We need the cover for the battery bay in the back of a toy robot, 100,000 a year. Take the cover screw's axis as datum, heights upward, depths inward from the backpack's flat face.

- Bay opening: 45 wide, from 6.0 to 62.2 high.
- Bay roof, at 62.2: two slots, each 4.7 wide, centred 7.35 either side of the middle, from 1.2 to 2.6 deep.
- Three AA cells stand upright at a pitch of 14.7, the middle one central. Their axes are 7.75 deep.
- Screw: M2.5 x 5 with a neck of 1.8 x 2 under its 5 mm head. It enters an insert flush with a flat pad, 8 wide, that runs from 6.2 below the screw's axis up into the backpack's face. A nylon washer, 5 x 0.3 with a 2.2 hole, must keep the screw in the cover.

The cover comes off downward, then outward. A child may pull it with 90 N, 36 above the screw.

The door is moulded in ABS. A plate 47.8 x 54.8 x 3 overlaps the opening at the sides and below. Two tabs, 4.4 wide and 1.2 thick, reach 1.4 past the bay's roof, so a short slide down frees them.

At the bottom a 10 mm wide ear takes the screw. A recess under it holds the washer by a light press. The washer cannot pass the thread, so the screw stays in the door and lifts it as it is undone.

The pull decides plate, ribs and ear. A bare plate of 1.6 would bow by about 12 mm and draw the tabs out. Two ribs, 1 thick and 4.4 deep, fit between the cells and would cut this to about 2 mm, but their tips would see some 65 N/mm², above ABS's yield of about 45. So the plate is 3 thick: with the ribs it bows by about 0.8 mm, and their tips see about 33 N/mm². The screw holds the ear with 38 N, 4.8 below the plate's edge. An ear of 1.4 would see about 56 N/mm² there; this one is 2.8 thick and sees about 14. A counterbore, 6 across, takes the screw's head and leaves 1.4 under it, to suit the neck. A pull test must confirm both plate and ear.

A hollow boss, 11.6 across and 3.6 proud, gives the thumb a hold.

CAD program (build123d, mm):

```python
"""Battery door. y is the height, with the screw's axis at y = 103; z points outward from the backpack's flat face, so depths are negative."""

import math
from build123d import *

RIB = 1.2
ROOT_R = 0.4  # where a rib or boss meets its wall; more would leave sinks in the glossy outside
RIB_DRAFT = 0.7
PRESS = 0.06  # on the diameter of a press fit
CELL_PITCH = 14.7
BAY_Z, BAY_HALF = (109.2, 165), 22.3
DOOR_T, DOOR_TAB_W, DOOR_SCREW_Z, DOOR_GRIP_Z, DOOR_SLIDE = 3, 4.4, 103, 139, 2.2
DOOR_TOP, DOOR_TAB_L, DOOR_TAB_ROOT, DOOR_TAB_Z = BAY_Z[1] - 0.2, 1.8, 2.4, (-2.5, -1.3)  # the tabs start at the door's upper edge
DOOR_RIB_T, DOOR_RIB_H, DOOR_RIB_FROM = 1, 4.4, 114  # between the cells: they keep the door from bowing off its tabs
DOOR_SCREW_D = 2.5
DOOR_WASHER = (2.2, 5, 0.3)
DOOR_SINK = (6, 1.4)  # counterbore for the screw's head: its diameter, and what it leaves under the head, to suit the neck
DIVIDER_X = CELL_PITCH / 2


def tan(degrees):
    return math.tan(math.radians(degrees))


def oblong(a0, a1, b0, b1, radius=0):
    return [(a0, b0, radius), (a1, b0, radius), (a1, b1, radius), (a0, b1, radius)]


def outline(corners, grow=0.0, z=0.0):
    """The wire through corners at height z, moved outward by grow."""
    spots = [Vector(c[0], c[1], z) for c in corners]
    turn = math.copysign(1, sum(a.X * b.Y - a.Y * b.X for a, b in zip(spots, spots[1:] + spots[:1])))
    runs = []
    for k, corner in enumerate(corners):
        a, b = (spots[k] - spots[k - 1]).normalized(), (spots[(k + 1) % len(spots)] - spots[k]).normalized()
        tip = spots[k] + (a + b).cross(Vector(0, 0, turn)) * (grow / (1 + a.dot(b)))
        if len(corner) < 3 or not corner[2]:
            runs.append([tip])
            continue
        radius, half = max(corner[2] + grow * math.copysign(1, turn * a.cross(b).Z), 0.1), math.acos(a.dot(b)) / 2
        runs.append([tip - a * (radius * math.tan(half)),
                     tip + (b - a).normalized() * (radius / math.cos(half) - radius), tip + b * (radius * math.tan(half))])
    edges = []
    for run, after in zip(runs, runs[1:] + runs[:1]):
        if len(run) > 1:
            edges.append(Edge.make_three_point_arc(*run))
        edges.append(Edge.make_line(run[-1], after[0]))
    return Wire(edges)


def prism(corners, z0, z1, draft=RIB_DRAFT, grow=0.0):
    """The outline drawn from z0 to z1, narrowing by draft on the way."""
    if not draft:
        return Solid.extrude(Face(outline(corners, grow, z0)), (0, 0, z1 - z0))
    rims = [outline(corners, grow, z0), outline(corners, grow - abs(z1 - z0) * tan(draft), z1)]
    if any(any(corner[2:]) for corner in corners):
        return Solid.make_loft(rims, ruled=True)
    flats = [Wire.make_polygon([a @ 0, a @ 1, b @ 1, b @ 0]) for a, b in zip(*(rim.edges() for rim in rims))]
    return Solid(Shell([Face(wire) for wire in (*rims, *flats)]))


def rod(d, z0, z1, at=(0, 0), draft=0.0):
    """A pin of diameter d at z0, narrowing by draft toward z1."""
    plane, long = Plane((*at, z0), x_dir=(0.8, 0.6, 0), z_dir=(0, 0, z1 - z0)), abs(z1 - z0)
    return Solid.make_cone(d / 2, d / 2 - long * tan(draft), long, plane) if draft else Solid.make_cylinder(d / 2, long, plane)


def rooted(feature, z, side):
    """A rib or boss with a rounded root, on its patch of the flat wall that begins at height z and lies toward side."""
    low, high = (box := feature.bounding_box()).min, box.max
    both = (feature + prism(oblong(low.X - 1, high.X + 1, low.Y - 1, high.Y + 1), z, z + side * RIB, 0)).solid()
    floor = both.faces().filter_by(Plane.XY).sort_by(lambda face: abs(face.center().Z - z))[0]
    return both.fillet(ROOT_R, floor.inner_wires()[0].edges())


(low, high), root = BAY_Z, DOOR_TOP - DOOR_TAB_ROOT
with BuildPart() as door:
    add(prism(oblong(-BAY_HALF - 1.6, BAY_HALF + 1.6, low - 1.4, high - 2.4, 2), 0, DOOR_T, 5))
    add(prism(oblong(-5, 5, DOOR_SCREW_Z - DOOR_SLIDE - 4.4, low, 2), 0, DOOR_T - 0.2, 5))
    add(prism(oblong(-BAY_HALF + 0.3, BAY_HALF - 0.3, high - 5, DOOR_TOP, 0.5), 0.2, DOOR_T - 0.2, 0))
    for x in (-DIVIDER_X, DIVIDER_X):
        add(prism(oblong(x - DOOR_TAB_W / 2, x + DOOR_TAB_W / 2, root, DOOR_TOP), DOOR_TAB_Z[0], 0.5, 0))
        add(prism(oblong(x - DOOR_TAB_W / 2, x + DOOR_TAB_W / 2, root, DOOR_TOP + DOOR_TAB_L), *DOOR_TAB_Z, 0))
        add(rooted(prism(oblong(x - DOOR_RIB_T / 2, x + DOOR_RIB_T / 2, DOOR_RIB_FROM, root + 0.4), 0.5, -DOOR_RIB_H), 0, 1))
    add(rod(11.6, DOOR_T - 0.2, DOOR_T + 3.6, (0, DOOR_GRIP_Z), 8))
    add(rod(8.4, -1, DOOR_T + 2, (0, DOOR_GRIP_Z), 8), mode=Mode.SUBTRACT)
    add([rod(DOOR_SCREW_D + 0.2, -1, 3, (0, DOOR_SCREW_Z)), rod(DOOR_WASHER[1] - PRESS, -1, DOOR_WASHER[2], (0, DOOR_SCREW_Z)),
         rod(*DOOR_SINK, DOOR_T + 1, (0, DOOR_SCREW_Z), -1)], mode=Mode.SUBTRACT)

result = door.part
```
